A robot's gripper lifts plastic bins with four suction cups. Two bars carry two cups each and hang under a pair of cross bars. Design one of them; y = 0 is its middle.
- Cross bars: 40 mm square, at y = ±80, each joined by one M10 bolt right through both bars.
- Cups: at y = ±215, on sprung stems of M12 × 1 that clamp bars 30 to 45 mm thick.
- A cup of 80 mm can pull with 400 N at most.
- The plant's fitters want to clamp sensors and hose clips anywhere along the bar, without drilling.
- Keep it under 650 mm long, and light: it counts against the robot's payload.
- 50 a year.

The wish to clamp things anywhere decides it: standard slotted profile, 40 × 40 in 6063, with a 10 mm slot on all four sides. It comes from stock, so the work is one saw cut and four holes.

Fixed cups and bolts go through drilled holes and not on slot nuts, because a nut can creep when a bin is pulled off the mould. The holes are 11 mm at y = ±80 and 13.5 mm at ±215, both right through.

A cup pulls 135 mm outside its bolt: 400 N × 135 mm = 54 N m. The profile's section modulus is about 6.3 cm³ at the bolt hole, so the stress is near 9 MPa. A smaller profile would be strong enough, but 40 mm suits the stems and matches the cross bars.

The length is 560 mm, 65 mm beyond each cup's axis, which leaves free slot at the ends.

The model, in CadQuery:

```python
"""Long bar."""

import cadquery as cq

CLEAR = {3: 3.4, 4: 4.5, 5: 5.5, 6: 6.6, 8: 9, 10: 11, 12: 13.5, 20: 22}
TOOL_PATTERN = 80
BAR, BAR_SLOT, BAR_BORE = 40, (10, 4, 20, 12), 8.5  # slot: mouth, lip, chamber, depth
LONG_BAR_L = 560
CUP_Y = 215

LONG_BAR_HOLES = ((TOOL_PATTERN, CLEAR[10]), (CUP_Y, CLEAR[12]))

mouth, lip, chamber, depth = BAR_SLOT
half = [
    (BAR / 2, mouth / 2),
    (BAR / 2 - lip, mouth / 2),
    (BAR / 2 - lip, chamber / 2),
    (BAR / 2 - lip - 2.5, chamber / 2),
    (BAR / 2 - depth, mouth / 2 - 0.5),
]
slot = (
    cq.Workplane("XZ")
    .polyline(half + [(x, -y) for x, y in half[::-1]])
    .close()
    .extrude(LONG_BAR_L / 2, both=True)
)
bore = cq.Workplane("XZ").circle(BAR_BORE / 2).extrude(LONG_BAR_L / 2, both=True)

bar = cq.Workplane("XY").box(BAR, LONG_BAR_L, BAR).edges("|Y").fillet(4).cut(bore)
for angle in (0, 90, 180, 270):
    bar = bar.cut(slot.rotate((0, 0, 0), (0, 1, 0), angle))

top = cq.Workplane("XY", origin=(0, 0, BAR / 2))
for y, d in LONG_BAR_HOLES:
    bar = bar.cut(top.pushPoints([(0, -y), (0, y)]).circle(d / 2).extrude(-BAR))

result = bar
```
